Two uprights stand at the front corners of a marking station's cabinet, between a caster plate at the bottom and the worktop, 815 mm higher. At each corner two 40 mm square rails butt against the post at right angles, one running sideways and one backward, with centre lines 20 and 795 mm above its lower end. Each rail has an M8 thread in its end and no other means of being held. A side panel fixes along one post, two door catches along the other, and cover strips along both. When the station is about to tip forward, each post carries about 710 N. Indoor use; 120 posts a year.

The post has to accept rails from two directions and fittings at any height, so it is slotted 40 mm profile in 6063-T6, sawn to 815 mm.

A rail's end screw can sit with its head in the post's slot, but a key must then reach it from the far side. So 7 mm holes go right through in both directions at 20 and 795 mm, on the rails' centre lines. The corners then need no brackets, and the faces stay clear for panels.

Both ends are tapped M8 in the core, for the caster plate and the worktop. The thread is 24 mm deep, but the key holes cross it from about 16 mm inward, so only the first 16 mm is unbroken. A screw longer than that blocks the key's way, and the rails must be tightened before it goes in.

The section has about 650 mm² of metal, and about 520 mm² where the key holes cross, so 710 N makes only about 1.4 MPa even there.

CAD program (build123d, mm):

```python
"""Front post."""

from build123d import *

UP = (0, 0, 1)
DOWN = (0, 0, -1)
RIGHT = (1, 0, 0)
BACK = (0, 1, 0)
CORE = {3: 2.5, 4: 3.3, 5: 4.2, 6: 5, 8: 6.8}
PROFILE, SLOT, LIP, SLOT_DEEP = 40, 8.2, 4.5, 12.2
TRACK, TRACK_LIP, TRACK_DEEP = 30, 2.1, 9
ACCESS, END_TAP = 7, 24  # key hole for the end screws and their thread
FRAME_H = 815
HALF = PROFILE / 2


def at(origin, z=UP, x=None):
    """A place whose z axis points along z."""
    return Location(Plane(origin=origin, x_dir=x, z_dir=z))


def bore(d, depth, points=((0, 0, 0),), out=UP):
    """Holes that start at the points, on a face that looks along out."""
    with Locations(*[at(p, out) for p in points]):
        Cylinder(d / 2, depth, align=(Align.CENTER, Align.CENTER, Align.MAX), mode=Mode.SUBTRACT)


def profile_section(size=PROFILE):
    lip, deep, room, web, void = {PROFILE: (LIP, SLOT_DEEP, 10, 1.4, 7), TRACK: (TRACK_LIP, TRACK_DEEP, 8.3, 1.4, 3.7)}[size]
    face, floor = size / 2, size / 2 - deep
    half = [(floor, floor - web), (room + web, room), (face - lip, room), (face - lip, SLOT / 2), (face + 1, SLOT / 2)]
    with BuildSketch() as section:
        RectangleRounded(size, size, size / 16)
        with PolarLocations(0, 4):
            Polygon(*[(x, -y) for x, y in half], *half[::-1], align=None, mode=Mode.SUBTRACT)
        with GridLocations(size - 3 - void, size - 3 - void, 2, 2):
            RectangleRounded(void, void, 1, mode=Mode.SUBTRACT)
        Circle(CORE[8] / 2, mode=Mode.SUBTRACT)
    return section.sketch


def member(length, across_x=(), across_y=(), ends=(0, 1)):
    """A length of profile along z, its core tapped M8, with key holes for the screws of the members that meet it."""
    with BuildPart() as bar:
        extrude(profile_section(), amount=length)
        for end in ends:
            bore(8, END_TAP, [(0, 0, end * length)], UP if end else DOWN)
        for z in across_x:
            bore(ACCESS, PROFILE, [(HALF, 0, z)], RIGHT)
        for z in across_y:
            bore(ACCESS, PROFILE, [(0, HALF, z)], BACK)
    return bar.part


joints = (HALF, FRAME_H - HALF)

result = member(FRAME_H, joints, joints)
```
